Inside the neck of an animatronic figure, a sloping beam carries a thick soft skin. Design the middle one of the three supports that hold the skin in shape; the skin is glued to it. Forty a year.

The support stands in one upright plane across the neck. Zero is the middle of the beam there. The beam is a 31.75 mm square tube rising at 35°, so it measures 39 mm upright in your plane. The outside of the hide lies 243 mm above zero, 115 mm below it and 131 mm to each side. Leave about 30 mm of soft material all round.

A moving 10 mm push rod passes 42 mm to the right, roughly 100 mm up. Cables hang close under the beam. A 9.5 mm rod that ties the three supports together lies inside yours at the bottom.

Someone may push up under the throat with 150 N. Stay under 141 MPa.

A rod bent to a hoop gives the skin a rounded line to sit on and leaves the inside free. I use 9.5 mm mild steel rod, bent in one plane.

The hoop is 194 mm wide and reaches from 70 mm below zero to 198 mm above, at the two small bends. That leaves 34 mm of soft material at the sides, about 40 above the bends, where the hide already curves down, and 45 below. Its two ends come back down from the top as straight legs against the beam's sides. They overlap the beam by 27 mm, which is the weld length. Kept this close, the right leg clears the push rod by 11 mm.

An upward push of 150 N puts 75 N on each side. Over the 92 mm from the middle to the rod's line, that is 6.9 N m at most, or 82 MPa in the rod.

There are only two bend radii on the centre line: 15 mm at the top of the legs, and 92 mm for the large arcs.

The part in CadQuery (millimetres):

```python
"""Neck hoop B, the middle one of three. It is drawn lying flat: x runs across the neck, y is up, and the origin is the middle of the beam."""

import math
import cadquery as cq


def sin(degrees):
    return math.sin(math.radians(degrees))


def cos(degrees):
    return math.cos(math.radians(degrees))


def polar(radius, degrees, about=(0, 0)):
    return (about[0] + radius * cos(degrees), about[1] + radius * sin(degrees))


NECK_X = -600
NECK_ROOT = (NECK_X, 1225)
NECK_LENGTH, NECK_SLOPE = 560, 35
HEAD_AXIS = polar(NECK_LENGTH, 180 - NECK_SLOPE, NECK_ROOT)
NECK_TUBE = (31.75, 31.75, 2)
ROD_D, ROD_BEND_R = 9.525, 15
NECK_HOOP_B = (-858, 1336, 1612, 194)


def on_line(line, x):
    (ax, az), (bx, bz) = line
    return az + (bz - az) * (x - ax) / (bx - ax)


x, low, top, width = NECK_HOOP_B
tube = NECK_TUBE[0]
z = on_line((NECK_ROOT, HEAD_AXIS), x)

# Where the hoop starts, measured from its tube's middle
start = ((tube + ROD_D) / 2, -tube / 4)
radius = (width - ROD_D) / 2
lean = math.degrees(math.asin((start[0] + ROD_BEND_R) / (radius - ROD_BEND_R)))

# Centres of the wide arcs and of the two tight bends
upper = (0, top - width / 2 - z)
lower = (0, low + width / 2 - z)
right_bend = polar(radius - ROD_BEND_R, 90 - lean, upper)
left_bend = (-right_bend[0], right_bend[1])

path = (
    cq.Workplane("XY")
    .moveTo(*start)
    .lineTo(start[0], right_bend[1])
    .threePointArc(polar(ROD_BEND_R, 135 - lean / 2, right_bend), polar(radius, 90 - lean, upper))
    .threePointArc(polar(radius, 45 - lean / 2, upper), (radius, upper[1]))
    .lineTo(radius, lower[1])
    .threePointArc((0, lower[1] - radius), (-radius, lower[1]))
    .lineTo(-radius, upper[1])
    .threePointArc(polar(radius, 135 + lean / 2, upper), polar(radius, 90 + lean, upper))
    .threePointArc(polar(ROD_BEND_R, 45 + lean / 2, left_bend), (-start[0], left_bend[1]))
    .lineTo(-start[0], start[1])
)

result = cq.Workplane("ZX", origin=(start[0], start[1], 0)).circle(ROD_D / 2).sweep(path)
```
